Between the auger and the hole plate of a size 12 meat grinder, this part shears off the meat that bulges into the plate's holes. Measured from the plate's rear face, the auger's front face lies 11 mm back and presses the part against the plate. The chamber is 64 mm across up to 9 mm back, then narrows. The holes lie between 13 and 28.6 mm from the axis. The drive is an 11.9 mm square with its corners rounded to 16 mm across, turning at 175 rpm, counter-clockwise as seen from in front of the plate, and a stall can put 87.5 N m on a single arm. It is taken out and washed after each use, and sharpened from time to time. The yearly quantity is 1,500.

An edge that rubs on a hardened plate and is washed daily wants hardened stainless, so I use 420 at 53 HRC. Investment casting gives the arms, the relief and the square hole in one go, and only the lands and the hub face are ground.

Four arms reach 31 mm out, past the last holes, with 1 mm to the chamber. Each cuts with a 55° wedge on a land 3 mm wide. Behind the land the face is relieved by 1 mm, so little metal rubs and sharpening is quick.

A stall on one arm sets the root. The arms widen from about 9 mm at the tip to 13 mm at 15 mm radius, thicken from 5 to 8 mm, and blend into each other with 3 mm radii. I estimate 825 MPa there, against a yield near 1,400, still to be tested. The hub is 11 mm high, and its 12.4 mm square slips off by hand.

CAD program (OpenSCAD, mm):

```openscad
// Knife.

$fn = 96;

PLATE_T = 8;
AUGER_FRONT = 19;
// size 12
KNIFE_R = 31;
KNIFE_SQUARE = 12;
KNIFE_HUB_R = 11.5;
KNIFE_W = 9;
KNIFE_H = 8;
KNIFE_WEDGE = 55;
KNIFE_LAND = 3;
KNIFE_RELIEF = 1;
KNIFE_ROOT = 11;    // where the arms meet
KNIFE_TAPER = 13;   // the slant of their backs
KNIFE_BLEND = 3;    // the radius between them
KNIFE_RUN_OUT = 2;  // the ramp of each land

edge = -KNIFE_W / 2;
heel = KNIFE_LAND - KNIFE_W / 2;
hub = AUGER_FRONT - PLATE_T;
lean = 1 / tan(KNIFE_WEDGE);
eps = 0.01;

function polar(r, angle) = [r * cos(angle), r * sin(angle)];

module ramp() {
    rotate([90, 0, 90])
        linear_extrude(2 * KNIFE_R, center = true)
            polygon([
                [0, KNIFE_HUB_R],
                [KNIFE_RELIEF, KNIFE_HUB_R - KNIFE_RUN_OUT],
                [KNIFE_RELIEF + eps, KNIFE_HUB_R - KNIFE_RUN_OUT],
                [KNIFE_RELIEF + eps, KNIFE_R + 1],
                [0, KNIFE_R + 1]
            ]);
}

module land() {
    intersection() {
        linear_extrude(KNIFE_R + 1)
            polygon([
                [-KNIFE_R / 2, 0],
                [heel, 0],
                [heel + KNIFE_RELIEF, KNIFE_RELIEF],
                [heel + KNIFE_RELIEF, KNIFE_RELIEF + eps],
                [-KNIFE_R / 2, KNIFE_RELIEF + eps]
            ]);
        ramp();
        rotate([-90, 0, 0]) cylinder(r = KNIFE_R, h = hub);
    }
}

module vee() {
    tangent = KNIFE_BLEND / tan((90 + KNIFE_TAPER) / 2);
    steps = 24;
    polygon(concat(
        [[3 * KNIFE_R, 0]],
        [for (i = [0 : steps])
            [tangent, -KNIFE_BLEND] + polar(KNIFE_BLEND, 90 + (90 - KNIFE_TAPER) * i / steps)],
        [polar(3 * KNIFE_R, -90 - KNIFE_TAPER)]
    ));
}

module gullet() {
    slant = [
        [1, 0, lean * tan(KNIFE_TAPER), 0],
        [0, 1, lean, 0],
        [0, 0, 1, 0],
        [0, 0, 0, 1]
    ];
    translate([edge, 0, KNIFE_ROOT])
        rotate([-90, -90, 0])
            multmatrix(slant)
                translate([0, 0, -eps])
                    linear_extrude(2 * hub + eps) vee();
}

module blank() {
    steps = 24;
    rotate([-90, 0, 0])
        rotate_extrude()
            polygon(concat(
                [
                    [0, KNIFE_RELIEF],
                    [KNIFE_R, KNIFE_RELIEF],
                    [KNIFE_R, KNIFE_H / 2 + KNIFE_RELIEF]
                ],
                [for (i = [0 : steps])
                    [KNIFE_HUB_R + 1, KNIFE_H + 1] + polar(1, 270 - 90 * i / steps)],
                [
                    [KNIFE_HUB_R, hub - 1],
                    [KNIFE_HUB_R - 1, hub],
                    [0, hub]
                ]
            ));
}

// Four arms, each a wedge whose edge leads along the plate at y = 0, on a narrow land;
// they widen toward the hub and blend into each other.
module knife_body() {
    difference() {
        union() {
            blank();
            for (k = [0 : 3]) rotate([0, 90 * k, 0]) land();
        }
        for (k = [0 : 3]) rotate([0, 90 * k, 0]) gullet();
    }
}

module square_hole() {
    rotate([-90, -90, 0])
        linear_extrude(AUGER_FRONT)
            offset(r = 1) offset(delta = -1)
                square(KNIFE_SQUARE + 0.4, center = true);
}

difference() {
    knife_body();
    square_hole();
}
```
